- Ties together the rolling ends of two lifting arms and carries a roller outside each.
- From the middle of the shaft, the arms are centred at ±154.5 mm; they are 25 mm wide, with 20.2 mm cross holes. The rollers are centred at ±217.5 mm and are 26 mm wide.
- Each roller turns on a stock shoulder screw: 12 mm shoulder 25 mm long, then 16 mm of M10 thread. The screw's head sits in a recess, so 15.5 mm of the roller's width lies between head and shaft.
- The rollers must turn freely with the screws fully tight.
- Worst load: 2,200 N across one roller, with a heavy dog at a corner of the table.
- One per table, 1,500 a year.

The roller's load acts 50.5 mm outside the arm's face, which gives 2,200 x 50.5 / 785 mm³ = 141 MPa in a solid 20 mm bar. Mild steel S235 is enough, and it welds readily to the arms.

The bar is faced to 408.5 mm, so each end stops 0.25 mm short of its roller. Both ends are bored 12 mm in diameter and 9 mm deep, then tapped M10 to a depth of 28 mm. The screw's shoulder bottoms in that seat and can be tightened hard. The 16 mm left outside gives the 15.5 mm of roller 0.5 mm of float.

The seat also takes the sideways load on the shoulder, which spares the thread. The diameter stays as the stock bar comes. Seats and threads are masked before the arms are powder coated.

The part in CadQuery (millimetres):

```python
"""Roller shaft."""

import cadquery as cq

FRAME_W = 470
TRACK_T = 3
SHOULDER_D = 12
ROLLER_W = 26
ROLLER_GAP, ROLLER_FLOAT = 1.5, 0.25  # its face guides the arms on the track's web
SHAFT_D = 20
BOLT_SEAT = 9
SHAFT_TAP = (10, 8.5, 28)
ROLLER_Y = FRAME_W / 2 - TRACK_T - ROLLER_GAP - ROLLER_W / 2
SHOULDER_Y = ROLLER_Y - ROLLER_W / 2 - ROLLER_FLOAT


def tapped(d, core, depth, seat=0):
    """Cutter for a tapped hole below z = 0, with a seat for a screw's shoulder."""
    p = cq.Workplane("XY").circle(d / 2).extrude(-depth)
    p = p.union(cq.Workplane("XY").circle(core / 2).extrude(-(depth + 6)))
    if seat:
        p = p.union(cq.Workplane("XY").circle(SHOULDER_D / 2).extrude(-seat))
    return p


hole = tapped(*SHAFT_TAP, BOLT_SEAT).translate((0, 0, SHOULDER_Y))

result = (
    cq.Workplane("XY")
    .circle(SHAFT_D / 2)
    .extrude(SHOULDER_Y, both=True)
    .cut(hole)
    .cut(hole.mirror("XY"))
)
```
